Both pivots of a clamp's locking linkage need a bearing surface for a hardened pin.

Requirements:
- The pin is 15 mm in diameter.
- One eye is in a case-hardened crank, the other in an unhardened rod end. Both are bored 18 mm and 12 mm thick.
- Links run past on both sides, 0.1 mm from the eye's faces, and must not be touched.
- The worst load is 41.8 kN at rest, in the crank; about 8.7 kN while clamping. The rod end's is 1.9 kN at most.
- The pin swings through up to 80° each stroke, in grease.
- 4,000 a year, two in each clamp.

The load sets the material. Over 15 mm of diameter and the 10.7 mm between the bore's chamfers, 41.8 kN is 260 MPa. That is too much for a plain bronze bush, so this one is 100Cr6, turned, hardened and ground.

The outside is 18.04 mm, a 0.04 mm press in the eye. Pressing closes the bore, so I make it 15.06 mm; about half of that 0.06 mm of play remains for grease. The length is 11.7 mm in a 12 mm eye, which keeps both ends below the faces where the links pass.

All four edges have 0.5 mm chamfers. They lead the bush into the eye and the pin into the bush, and either end can go first. The same bush serves the rod end, where the load is far smaller but the bore is soft.

The part in OpenSCAD (millimetres):

```openscad
// Pivot bush.

$fn = 96;

EDGE = 0.5;
PIVOT = 15;
BUSH_D = 18;
BUSH_L = 11.7;
PRESS = 0.04;
PIN_PLAY = 0.06;  // half of it goes when the bush is pressed in


// The half section of a ring with all four edges chamfered.
module tube_section(inner, outer, start, end, edge = EDGE) {
    polygon([
        [inner / 2 + edge, start],
        [outer / 2 - edge, start],
        [outer / 2, start + edge],
        [outer / 2, end - edge],
        [outer / 2 - edge, end],
        [inner / 2 + edge, end],
        [inner / 2, end - edge],
        [inner / 2, start + edge]
    ]);
}


module bush() {
    rotate_extrude()
        tube_section(PIVOT + PIN_PLAY, BUSH_D + PRESS, -BUSH_L / 2, BUSH_L / 2);
}

bush();
```
